Where a round 4.4 mm cable with a PVC jacket enters an actuator's gearbox, pulls, twists and bends from the moving chair must not reach the wires inside. The wall there is 2.6 mm thick and is split through the middle of the opening, an 8 mm square notch that closes when the two housing halves are screwed together. The cable comes with its connector already fitted, so the part has to be on it beforehand. It works in a dry room, and 200,000 are needed a year.

Because the housing closes round it, this part needs no fastener of its own: it is moulded in TPE straight on to the cable and laid in the notch. The TPE must be a grade that bonds to PVC, or the smooth jacket could slip through it.

The neck is square, so the cable can't twist it. At 8.2 mm it is 0.2 mm larger than the notch and is squeezed when the halves close. Flanges 11 mm square, 1.8 mm thick inside and 1.75 mm outside, stand on both sides of the wall, 2.85 mm apart, and take pull and push.

Outside, a boot tapers from 8.4 to 7 mm and ends 11 mm from the wall, so the cable doesn't bend sharply at the edge. Three pairs of slots, 1.2 mm wide, leave two narrow bridges, one on each side of the plane of the housing's split, and let the boot flex in that plane, in which the chair swings the actuator. Across it the boot is about ten times as stiff, as it would be to the swing if the bridges lay in the plane. The mould parts in the same plane, and its halves open freely, because each slot runs through from one half to the other. The sides of neck and flanges lean 1° from the mould's parting.

CAD program (FreeCAD, mm):

```python
"""Strain relief. Along its own z, from the gearbox's outer face. Its square neck is squeezed in the seam, so that the cable can't twist it."""

import math
import FreeCAD as App
import Part
from FreeCAD import Vector

DRAFT = 1
WALL = 2.6
CABLE_D = 4.4
RELIEF_NECK, RELIEF_FLANGE, RELIEF_FLANGE_T, RELIEF_L = 8, 11, 1.8, 11  # neck and flanges are square
RELIEF_BOOT, RELIEF_SQUEEZE = (8.4, 7), 0.2


def tan(angle):
    return math.tan(math.radians(angle))


RELIEF_IN = -WALL - 0.2 - RELIEF_FLANGE_T

root, tip = RELIEF_BOOT
blocks = []
for size, z0, z1 in ((RELIEF_FLANGE, RELIEF_IN, RELIEF_IN + RELIEF_FLANGE_T), (RELIEF_NECK + RELIEF_SQUEEZE, RELIEF_IN, RELIEF_FLANGE_T), (RELIEF_FLANGE, 0.05, RELIEF_FLANGE_T)):
    half, lean = size / 2, size / 2 * tan(DRAFT)
    corners = [(0, -half - lean), (half, -half), (half, half), (0, half + lean), (-half, half), (-half, -half)]
    profile = Part.makePolygon([Vector(x, y, z0) for x, y in corners + corners[:1]])
    block = Part.Face(profile).extrude(Vector(0, 0, z1 - z0))
    # upright edges at the four corners, not those at the peaks on x = 0
    upright = [e for e in block.Edges if abs(e.Vertexes[0].Z - e.Vertexes[-1].Z) > 0.01 and abs(e.CenterOfMass.x) > 0.01]
    blocks.append(block.makeFillet(0.6, upright))

boot = Part.makeCone(root / 2, tip / 2, RELIEF_L - RELIEF_FLANGE_T, Vector(0, 0, RELIEF_FLANGE_T))
relief = blocks[0].multiFuse(blocks[1:] + [boot]).removeSplitter()
relief = relief.cut(Part.makeCylinder(CABLE_D / 2, 2 * RELIEF_L, Vector(0, 0, -RELIEF_L)))

for side in (1, -1):
    for z in (3.6, 6.2, 8.8):
        # slots that let it flex along y, in the seam's plane, where the chair swings it
        y = side * (1.2 + root / 4)
        relief = relief.cut(Part.makeBox(root, root / 2, 1.2, Vector(-root / 2, y - root / 4, z - 0.6)))

result = relief.removeSplitter()
Part.show(result)
```
